At a robot's elbow the eye of a spring balancer hangs on the end of a shaft. Something has to keep it there; 150 a year.

The eye turns on a needle bearing whose inner ring is 40 mm in bore and 48 mm outside. Its outer face is the datum. The shaft ends 0.5 mm below it, with an M10 thread, 22 mm deep, in its centre. Round the inner ring sits a bronze thrust ring with a 50 mm bore. Its flange, 68 mm across, stands 7.9 mm above the datum. The eye itself is 82 mm across.

The inner ring must be clamped to the shaft, while the eye stays free to swing, with about 0.1 mm of play on this side. The bearing takes the 15.8 kN pull. Sideways, expect about 1 kN when the robot is stopped hard. Dust and grease are about.

Two faces at two heights do the whole job. A spigot 48 mm across and 8 mm long passes through the bronze ring and lands on the bearing's inner ring. As the shaft ends 0.5 mm lower, the screw clamps the ring and not the shaft. The disc's underside then stands 8 mm above the datum, 0.1 mm over the bronze flange, which is the play asked for. The height is turned in, so nobody has to adjust it.

The disc is 84 mm across and 8 mm thick, and covers the eye's end. Sideways, 1 kN on the bronze flange's 1,670 mm² is 0.6 MPa.

One M10 countersunk screw in the centre holds it, with its head inside the 16 mm total height. I turn it from C45, which gives the bronze a smooth steel face to rub on, and blacken it.

CAD program (CadQuery, mm):

```python
"""Upper eye cap."""

import cadquery as cq

LEAD_IN = 0.5
CLEARANCE = {3: 3.4, 4: 4.5, 5: 5.5, 6: 6.6, 8: 9, 10: 11, 12: 13.5, 16: 17.5, 20: 22}
SUNK_HEAD = 2.24  # ISO 10642, in thread diameters
COLLAR_D = 48
UPPER_CAP_D = 84
EYE_CAP_THICK = 16


def eye_cap(d):
    collar = cq.Workplane("XY").circle(COLLAR_D / 2).extrude(EYE_CAP_THICK / 2).edges("<Z").chamfer(LEAD_IN)
    cap = (
        cq.Workplane("XY", origin=(0, 0, EYE_CAP_THICK / 2))
        .circle(d / 2)
        .extrude(EYE_CAP_THICK / 2)
        .edges("<Z or >Z")
        .chamfer(LEAD_IN)
    )
    return collar.union(cap).faces(">Z").workplane(origin=(0, 0, 0)).cskHole(CLEARANCE[10], SUNK_HEAD * 10, 90)


result = eye_cap(UPPER_CAP_D)
```
